A demolition cutter's frame has two thick side plates, 93 mm apart, and the slot between them is shut on each flank by a bolted cover. We need the cross-piece that keeps the plates at that distance during welding and holds the cover with two M8 bolts, 26 mm to each side of the middle; a bolt reaches about 11 mm in. Rubble strikes the cover and the bolts are undone for service, in mud and rain. Four go into each tool, so 400 a year.

A square bar does both jobs at the least cost: its length sets the gap, and its flat outer face seats the cover. It is sawn from 25.4 mm S355 bar, which welds well to the side plates, and its ends are milled to 93 mm so that it works as a distance piece.

Two M8 threads, 52 mm apart, are tapped 14 mm deep. That takes the bolt's 11 mm with some to spare. The drilled holes end 5.6 mm short of the far side, so water and dust can't pass through the threads into the frame.

Each thread lies 20.5 mm from the bar's end, which keeps it away from the weld. The section is larger than two M8 bolts need, but it gives the thread its depth and the weld a long edge on the three sides away from the cover.

CAD program (CadQuery, mm):

```python
"""Frame spacer."""

import cadquery as cq

M8 = {"d": 8, "pitch": 1.25, "drill": 6.8}
SPACER_THREAD = 14
FRAME_GAP = 46.5
SPACER_W = 25.4
SIDE_SCREW_Y = 26


def drilling(*steps):
    """What a stepped hole takes out: steps of (diameter, depth) down from z = 0, ending in a drill's point."""
    profile, top = [(0, 0)], 0
    for diameter, depth in steps:
        profile, top = profile + [(diameter / 2, -top), (diameter / 2, -depth)], depth
    profile.append((0, -top - 0.3 * steps[-1][0]))
    return cq.Workplane("XZ").polyline(profile).close().revolve(360, (0, 0, 0), (0, 1, 0))


def tap_drill_depth(thread, depth):
    return depth + 3 * thread["pitch"]


def tapping(thread, depth):
    return drilling((thread["d"], depth), (thread["drill"], tap_drill_depth(thread, depth)))


spacer = cq.Workplane("XY").rect(SPACER_W, 2 * FRAME_GAP).extrude(-SPACER_W)
for y in (SIDE_SCREW_Y, -SIDE_SCREW_Y):
    spacer = spacer.cut(tapping(M8, SPACER_THREAD).translate((0, y, 0)))

result = spacer
```
